A lid is needed for the greased gearbox on a robot vacuum's right wheel arm. Datum: motor axis; u toward the wheel, v square to it toward the floor, z outward from the hinge plane; mm.

- Shell seam: z 8.2 up to u −2, 9.2 at u 2.2, 11.7 from u 5.5.
- Shell outline at z −8.2, from where it draws in by 0.6° toward the lid, round circles (u, v, radius): (0, 0, 15), (11.3, −5.3, 12.2), (48.7, −15.4, 3.8), (52, 0, 14.2), (25, 8, 8); hollow (14.5, 14, 2).
- Shell bosses, 4.6 across, ending at z 12.5, for 2.2 × 6.5 screws: (0, −11.2), (23.7, −14.3), (48.7, −15.4), (31.2, 11.3), (4.7, 10.5).
- Gear pins, 2 across: (11.3, −5.3) to z 17; (21.5, 2) and (36, −3.8) to z 19. Their gears' end faces: z 14.3, 16.9, 16.9, the last two in recesses 4.4 across.
- Shaft bush 3 × 6 × 3 at (52, 0), z 14.9 to 17.9: 106 N, at most 0.23 out of line.
- Gears reach z 18.3.
- 200,000 yearly.

Alignment of the shaft's bush comes first, since nobody adjusts it. The boss nearest the shaft, at (48.7, −15.4), enters a round socket with 0.04 mm of play and locates the lid. The farthest boss, 51 mm away, sits in a slot that only stops rotation. The other three sockets have 0.5 mm of play, so they don't fight the first two.

The lid is injection moulded in PA6-GF30, which stands the grease and holds the bush stiffly. Six ribs in the bush's seat crush by 0.1 mm each, which takes up moulding scatter.

Walls are 1.4 mm. The outer face at z 20.3 leaves 0.6 mm over the gears, and the crown thins toward both ends. Bosses hold the pins' free ends in 2.12 mm holes and stop 0.15 mm short of each gear, which with as much at the shell gives 0.3 mm of end play. The screw heads sink into wells 4.7 mm wide, but at (0, −11.2), where the crown is low and slopes away, one edge of the head stands 0.4 mm proud.

CAD program (CadQuery, mm):

```python
"""Right gearbox lid.

The origin is on the hinge's axis, at the brief's z = 0. The motor's axis stands at x 20.2, y -8.3; u runs 27 degrees
from x toward y, and "above" means toward the floor. The left lid is drawn, on -z, and mirrored to the right one on +z.
"""

import math
import cadquery as cq


def polar(centre, radius, angle):
    return centre[0] + radius * math.cos(math.radians(angle)), centre[1] + radius * math.sin(math.radians(angle))


def bearing(a, b):
    return math.degrees(math.atan2(b[1] - a[1], b[0] - a[0]))


def on_arm(u, v):
    """The point u from the motor toward the wheel and v above that line."""
    return polar(polar(MOTOR, u, ARM_SLOPE), v, ARM_SLOPE + 90)


def elbow(a, to_a, b, to_b):
    """The point at these distances from a and b, left of the line from a to b."""
    span = math.dist(a, b)
    return polar(a, to_a, bearing(a, b) + math.degrees(math.acos((to_a**2 + span**2 - to_b**2) / (2 * to_a * span))))


DRAFT, INSIDE_R = 0.6, 0.6
SLIP = 0.12  # play of a moulded hole on its pin, more than the 0.1 that it strays
MOTOR = (20.2, -8.3)
ARM_SLOPE, ARM_SPAN = 27, 52
WHEEL = on_arm(ARM_SPAN, 0)
MESHES = [(0.5, 12, 38), (0.5, 14, 36), (0.6, 13, 39), (0.7, 14, 33)]  # module, pinion's teeth, wheel's teeth
CENTRES = [m * (pinion + wheel) / 2 for m, pinion, wheel in MESHES]
GEAR_1 = polar(MOTOR, CENTRES[0], ARM_SLOPE - 25)
GEAR_3 = polar(WHEEL, CENTRES[3], ARM_SLOPE + 193.5)
GEAR_2 = elbow(GEAR_1, CENTRES[1], GEAR_3, CENTRES[2])
AXES = [MOTOR, GEAR_1, GEAR_2, GEAR_3, WHEEL]
GEAR_Z = [(-8.2, -10.2, -14.3), (-11, -13.7, -18.3), (-18.3, -14.5, -6.5)]
GEAR_RECESS_D, GEAR_RECESS_Z = 4.4, -16.9  # room for the lid's pin bosses
PIN_D = 2
PINS = [(-5, 12), (-7, 12), (-1, 18)]  # floor of the seat in the shell, length
END_PLAY = 0.15
LID_BOSS_Z = [z - END_PLAY for z in (GEAR_Z[0][2], GEAR_RECESS_Z, GEAR_RECESS_Z)]
JOURNAL_D = 3
END_BUSH, END_BUSH_Z = (JOURNAL_D, 6, 3), -17.9  # leaves the shaft 0.4 of float
BUSH_RIBS, BUSH_GRIP = 6, 0.2  # crush ribs in each seat, and how much their circle is under the bush
WALL = 1.4
HOUSING_R = 15
NOSE_R = 14.2
HOUSING_Z, FACE_Z, SEAM_Z, LID_Z = 8.2, -6.3, -11.7, -20.3
FLOOR_Z = FACE_Z - WALL
SEAM_JOG = [(-2, -8.2), (2.2, -9.2), (5.5, SEAM_Z)]  # along the arm, across
CROWN, CROWN_R, LID_EDGE = [(-20, -8.2), (12.3, LID_Z), (56.6, LID_Z), (77, -8.5)], 42, 0.8
CREASE, HUMP = (*on_arm(14.5, 14), -2), (*on_arm(25, 8), 8)
CASE_SCREWS = [(on_arm(u, v), ARM_SLOPE + way) for u, v, way in ((0, -11.2, -90), (23.7, -14.3, -90), (48.7, -15.4, -90), (31.2, 11.3, 90), (4.7, 10.5, 70))]
CASE = [(*MOTOR, HOUSING_R), (*GEAR_1, 12.2), (*CASE_SCREWS[2][0], 3.8), (*WHEEL, NOSE_R), HUMP, CREASE]
TAPPING_CLEAR = 2.6
TAPPING_WELL = 4.7
BOSS_R = 2.3
SPIGOT = 0.8
CASE_SCREW_Z = -13.8
LID_DATUM, LID_CLOCK, SPIGOT_FIT, SPIGOT_FREE = 2, 4, 0.04, 0.5  # the boss beside the shaft locates the lid, the farthest clocks it in a slot, the others are free
END_BOSS_R = 4
ARM_PLANE = cq.Plane(origin=(*MOTOR, 0), xDir=(*polar((0, 0), 1, ARM_SLOPE), 0), normal=(*polar((0, 0), 1, ARM_SLOPE - 90), 0))  # along the arm, across


def belt(rounds, z, inset=0.0):
    """The outline at z that runs anticlockwise round circles (x, y, radius); a negative radius is a hollow."""
    rounds = [((x, y), r - inset) for x, y, r in rounds]
    pairs = list(zip(rounds, rounds[1:] + rounds[:1]))
    ways = [bearing(a, b) - math.degrees(math.asin((rb - ra) / math.dist(a, b))) for (a, ra), (b, rb) in pairs]
    outline = cq.Workplane("XY").workplane(offset=z).moveTo(*polar(*rounds[0], ways[-1] - 90))
    for k, ((a, ra), (b, rb)) in enumerate(pairs):
        turn = (ways[k] - ways[k - 1]) % 360 - (360 if ra < 0 else 0)
        outline = outline.threePointArc(*[polar(a, ra, ways[k - 1] - 90 + turn * f) for f in (0.5, 1)])
        outline = outline.lineTo(*polar(b, rb, ways[k] - 90))
    return outline.close().val()


def tie(centre, radius, way, reach):
    """A boss that runs on into the wall beside it."""
    return [(*centre, radius), (*polar(centre, reach, way), radius)]


def drafted(rounds, z0, z1, true_at):
    """A body round these circles that narrows from z0 toward z1. It has their size at true_at."""
    way = math.copysign(1, z1 - z0)
    insets = [(z - true_at) * way * math.tan(math.radians(DRAFT)) for z in (z0, z1)]
    if len(rounds) == 1:
        x, y, r = rounds[0]
        return cq.Solid.makeCone(r - insets[0], r - insets[1], abs(z1 - z0), cq.Vector(x, y, z0), cq.Vector(0, 0, way))
    return cq.Solid.makeLoft([belt(rounds, z, inset) for z, inset in zip((z0, z1), insets)], True)


def rod(centre, d, z0, z1):
    return cq.Solid.makeCylinder(d / 2, abs(z1 - z0), cq.Vector(*centre, min(z0, z1)))


def cored(centre, d, z0, z1):
    """A moulded hole that narrows from its mouth at z0 to d at z1."""
    return drafted([(*centre, d / 2)], z0, z1, true_at=z1)


def ribbed_seat(centre, d, mouth, floor):
    """A bush's seat: a drafted hole of its size, with sharp ribs that the bush crushes."""
    crest = (d - BUSH_GRIP) / 2
    rib = (
        cq.Workplane("XY")
        .workplane(offset=floor)
        .polyline([(crest, 0), (crest + 0.5, -0.5), (crest + 0.5, 0.5)])
        .close()
        .extrude(mouth - floor)
    )
    seat = cq.Workplane(obj=cored(centre, d, mouth, floor))
    for k in range(BUSH_RIBS):
        seat = seat.cut(rib.rotate((0, 0, 0), (0, 0, 1), (k + 0.5) * 360 / BUSH_RIBS).translate((*centre, 0)))
    return seat


def lead_in(centre, d, z, way, size=0.3):
    """The chamfer at the mouth z of a hole that runs toward way, 1 or -1."""
    return cq.Solid.makeCone(d / 2 + size, d / 2 - 0.2, size + 0.2, cq.Vector(*centre, z), cq.Vector(0, 0, way))


def beside_seam(z, reach=80):
    """All between the gearbox's seam and the level z."""
    return (
        cq.Workplane(ARM_PLANE)
        .workplane(offset=-reach)
        .polyline([(-reach, SEAM_JOG[0][1]), *SEAM_JOG, (reach, SEAM_Z), (reach, z), (-reach, z)])
        .close()
        .extrude(2 * reach)
    )


def lid_body(inset, edge):
    """The lid's outside, or with an inset the room in it: its crown thins toward both ends."""
    crown = [(u, z + inset * (1.06 if z > LID_Z else 1)) for u, z in CROWN]
    profile = (
        cq.Sketch()
        .polygon([*crown, (crown[-1][0], 0), (crown[0][0], 0), crown[0]])
        .vertices("<Y")
        .fillet(CROWN_R)
    )
    under = cq.Workplane(ARM_PLANE).workplane(offset=-40).placeSketch(profile).extrude(80)
    case = [(x, y, r - inset) for x, y, r in CASE]
    body = cq.Workplane(obj=drafted(case, FACE_Z, LID_Z - 1, true_at=HOUSING_Z)).intersect(under)
    # the rim between the walls and the crown
    walls = [e for face in body.faces().vals() if abs(face.normalAt().z) < 0.1 for e in face.Edges()]
    rim = [e for e in walls if sum(e.isSame(other) for other in walls) == 1 and e.Center().z < FACE_Z - 0.1]
    return body.newObject(rim).fillet(edge)


def spigot_socket(number):
    """The lid's socket for this screw boss: close and round at the datum, a slot toward the datum at the clock, wide at the others."""
    at, datum = CASE_SCREWS[number][0], CASE_SCREWS[LID_DATUM][0]
    outline = [(*at, BOSS_R + (SPIGOT_FIT if number == LID_DATUM else SPIGOT_FREE) / 2)]
    if number == LID_CLOCK:
        outline = tie(polar(at, -SPIGOT_FREE / 2, bearing(at, datum)), BOSS_R + SPIGOT_FIT / 2, bearing(at, datum), SPIGOT_FREE)
    return drafted(outline, FLOOR_Z, SEAM_Z - SPIGOT, true_at=SEAM_Z)


def lid_room():
    """The gears' room in the lid, between its bosses."""
    bosses = [drafted([(*at, GEAR_RECESS_D / 2 - 0.25)], LID_Z, top, true_at=top) for at, top in zip(AXES[1:4], LID_BOSS_Z)]
    bosses += [drafted([(*WHEEL, END_BOSS_R)], LID_Z, END_BUSH_Z + END_BUSH[2], true_at=END_BUSH_Z)]
    bosses += [drafted(tie(at, TAPPING_WELL / 2 + 1.1, way, 3), LID_Z, SEAM_Z, true_at=SEAM_Z) for at, way in CASE_SCREWS]
    room = lid_body(WALL, INSIDE_R)
    for boss in bosses:
        room = room.cut(boss)
    return room


def make_left_lid():
    lid = lid_body(0, LID_EDGE).cut(beside_seam(0)).cut(lid_room())
    for k in range(len(CASE_SCREWS)):
        lid = lid.cut(spigot_socket(k))
    # seats and screw wells
    for at, top, (floor, length) in zip(AXES[1:4], LID_BOSS_Z, PINS):
        lid = lid.cut(rod(at, PIN_D + SLIP, top, floor - length - 0.3)).cut(lead_in(at, PIN_D + SLIP, top, -1))
    lid = lid.cut(ribbed_seat(WHEEL, END_BUSH[1], END_BUSH_Z + END_BUSH[2], END_BUSH_Z))
    lid = lid.cut(lead_in(WHEEL, END_BUSH[1], END_BUSH_Z + END_BUSH[2], -1, 0.2))
    for at, _ in CASE_SCREWS:
        lid = lid.cut(cored(at, TAPPING_WELL, LID_Z - 1, CASE_SCREW_Z))
        lid = lid.cut(rod(at, TAPPING_CLEAR, CASE_SCREW_Z, SEAM_Z))
    return lid


result = make_left_lid().mirror("XY")
```
